Design the lower thrust bearing of a vertical grinding spindle that floats on air. It carries the hanging weight of everything that turns, about 30 kg, at up to 6000 rpm.

Take the floor of the recess that holds it as zero.

- The recess is 144 mm in diameter.
- The shaft passes through the middle at 70 mm diameter.
- The shaft's collar, 140 mm across and hardened, runs above with its lower face at 10.02 mm. The air film should be 0.02 mm.
- Air at 0.6 MPa arrives through one 4 mm hole in the floor, 57 mm from the axis.
- The part with the recess is screwed up against the spindle housing over a steel spacer, about 1.6 mm thick. The spacer comes with stock for lapping, and sets the collar's height over the bonded pad.

If the air ever fails, the collar may touch down briefly and must not seize. 80 needed each year.

Porous graphite spreads the air over the whole face without drilled jets, and it is a dry lubricant if the collar touches down. The pad is a plain ring 10 mm thick, which leaves the 0.02 mm film if nothing lies under it. It is turned, and its running face is lapped. The adhesive under it can be as thick as the film, so the spacer is lapped last, to suit the height measured over the bonded pad.

The outside is 143.9 mm, giving 0.05 mm all round for the adhesive. The bore is 74 mm, 2 mm clear of the shaft on each side. Under the collar that leaves about 11,100 mm². The 30 kg need only 0.027 MPa there, a small part of the supply.

One feed hole would press on one spot only. A ring-shaped reservoir in the back, from 94 to 124 mm diameter and 1.5 mm deep, leads the air round. It lies over the hole at 57 mm radius. Lands about 10 mm wide inside and outside it take the bond and seal the back. The wall of the bore is 10 mm from the reservoir, hardly farther than the running face at 8.5 mm, and if left bare it would leak air through its pores without reaching the film. So the wall and its chamfers get a thin coat of epoxy, which the 2 mm beside the shaft easily allow. It goes on before the running face is lapped, so that lapping clears off any that strays there.

The part in FreeCAD (millimetres):

```python
"""Thrust pad. The floor of its recess is at z = 75, since heights count from the face of the grinding wheel."""

import FreeCAD as App
import Part
from FreeCAD import Vector

JOURNAL = 70
THRUST = 140
AIR_ROOM = (124, 1.5)
AIR_FEED_R = 57
NOSE_ROOM = THRUST + 4
THRUST_PAD_Z = (75, 85)


def ring(inside, outside, z0, z1):
    base = Vector(0, 0, z0)
    return Part.makeCylinder(outside / 2, z1 - z0, base).cut(Part.makeCylinder(inside / 2, z1 - z0, base))


def rims(shape, radius, z):
    """The circular edges of a radius at a height."""
    return [
        e for e in shape.Edges
        if isinstance(e.Curve, Part.Circle)
        and abs(e.Curve.Radius - radius) < 1e-4
        and abs(e.Curve.Center.z - z) < 1e-4
    ]


def make_thrust_pad():
    (low, high), inner, outer = THRUST_PAD_Z, JOURNAL / 2 + 2, NOSE_ROOM / 2 - 0.05
    pad = ring(2 * inner, 2 * outer, low, high)  # the bore's wall is sealed with epoxy before the running face is lapped
    pad = pad.makeChamfer(1, rims(pad, outer, low))
    pad = pad.makeChamfer(0.5, rims(pad, inner, low) + rims(pad, outer, high) + rims(pad, inner, high))
    return pad.cut(ring(2 * AIR_FEED_R - 20, AIR_ROOM[0], low, low + AIR_ROOM[1]))  # air reservoir


result = make_thrust_pad()
Part.show(result)
```
